This part bends the staple's legs under the paper in a desktop stapler. It sits on a flat steel deck, 1.21 mm thick, and turns half a turn about an upright axis to change the way it bends them: inward for good, or outward for a pin that pulls out.

From that axis, with the deck's top as zero height:
- The staple lands 4.5 mm ahead, lying crosswise. Its 0.45 mm wire legs are centred 6.175 mm to each side, and may land 0.6 mm off.
- The deck has a 3.4 mm hole 9.7 mm ahead and another 9.7 mm behind, to hold the part in either position.
- A stud comes up on the axis. Its 4.5 mm shoulder ends level with the deck, and a 3 mm end goes on through this part and is riveted over. The stud lifts the part 1.4 mm for turning.

Keep within 32 mm across and 3 mm above the deck. Stapling presses with 300 N, and 60,000 staples must not wear it out. 300,000 a year.

Two ways of bending and a half turn ask for two pairs of pockets, 4.5 mm to either side of the axis. I put them in a plain disc, 27.5 mm across and 2.28 mm thick.

Sliding wire wears soft steel, but pockets are cheapest to press while the steel is soft. So the disc is DC01, coined first, then case hardened and chromed.

The pockets are 0.85 mm deep. The inward pair starts 7.2 mm from the centre line, 1.0 mm outside the leg's centre, and runs in to 0.3 mm. The other pair starts at 5.2 mm and runs out to 11.2 mm. Each entry falls 0.85 mm in 1.6 mm, a slope of 28°, which turns a leg that lands off centre.

Two dents in the top push out 3 mm pips below. They are 0.9 mm long, so a 1.4 mm lift frees them with 0.5 mm to spare. The 3.1 mm centre hole is countersunk to 4.4 mm, so the riveted end stays flush under the paper.

The model, in FreeCAD:

```python
"""Anvil."""

from math import copysign
import FreeCAD as App
import Part
from FreeCAD import Vector

ANVIL_T = 2.28
RIVET_PLAY = 0.1
ANVIL_D = 27.5
ANVIL_EDGE = 0.5
POCKET_X, POCKET_R, POCKET_DEPTH = 4.5, 1.8, 0.85
PINNING = (5.2, 11.2)  # entry and exit of the pockets that spread the legs
CLINCH = (7.2, 0.3)  # of those that fold the legs inward
RAMP_IN, RAMP_OUT, RAMP_R = 1.6, 1.5, 0.8  # the entry falls at 28 degrees, and turns a leg that lands up to 0.6 off
PIP_X, DENT_R = 9.7, 2.8
PIP_D = 3
PIP_H = 0.9
TENON_HEAD_D = 4.4
TENON_D = 3


def anvil_form():
    """The coined disc, before it is pierced."""
    anvil = Part.makeCylinder(ANVIL_D / 2, ANVIL_T)
    anvil = anvil.makeFillet(ANVIL_EDGE, [e for e in anvil.Edges if e.CenterOfMass.z > ANVIL_T - 1e-4])
    for x, (y0, y1) in ((POCKET_X, CLINCH), (-POCKET_X, PINNING)):
        run, rim = copysign(1, y1 - y0), POCKET_R - POCKET_DEPTH
        along, z = Vector(0, run, 0), ANVIL_T + rim
        floor = (y0 + run * RAMP_IN, y1 - run * RAMP_OUT)
        pocket = Part.makeCylinder(POCKET_R, abs(floor[1] - floor[0]), Vector(x, floor[0], z), along).multiFuse([
            Part.makeCone(rim, POCKET_R, RAMP_IN, Vector(x, y0, z), along),
            Part.makeCone(POCKET_R, rim, RAMP_OUT, Vector(x, floor[1], z), along),
        ])
        bends = [e for e in pocket.Edges if isinstance(e.Curve, Part.Circle) and abs(e.Curve.Radius - POCKET_R) < 1e-4]
        pocket = pocket.makeFillet(RAMP_R, bends)
        anvil = anvil.cut(pocket).cut(pocket.mirror(Vector(0, 0, 0), Vector(0, 1, 0)))
    # two dents raise the pips that locate the anvil in the deck
    places = [(PIP_X, 0), (-PIP_X, 0)]
    pips = [Part.makeCylinder(PIP_D / 2, PIP_H, Vector(x, y, -PIP_H)) for x, y in places]
    dents = [Part.makeSphere(DENT_R, Vector(x, y, ANVIL_T - PIP_H + DENT_R)) for x, y in places]
    anvil = anvil.multiFuse(pips)
    for dent in dents:
        anvil = anvil.cut(dent)
    return anvil


head_r = TENON_HEAD_D / 2
hole = Part.makeCylinder((TENON_D + RIVET_PLAY) / 2, ANVIL_T + 2, Vector(0, 0, -1))
countersink = Part.makeCone(0, head_r, head_r, Vector(0, 0, ANVIL_T - head_r))
result = anvil_form().cut(hole).cut(countersink)
Part.show(result)
```
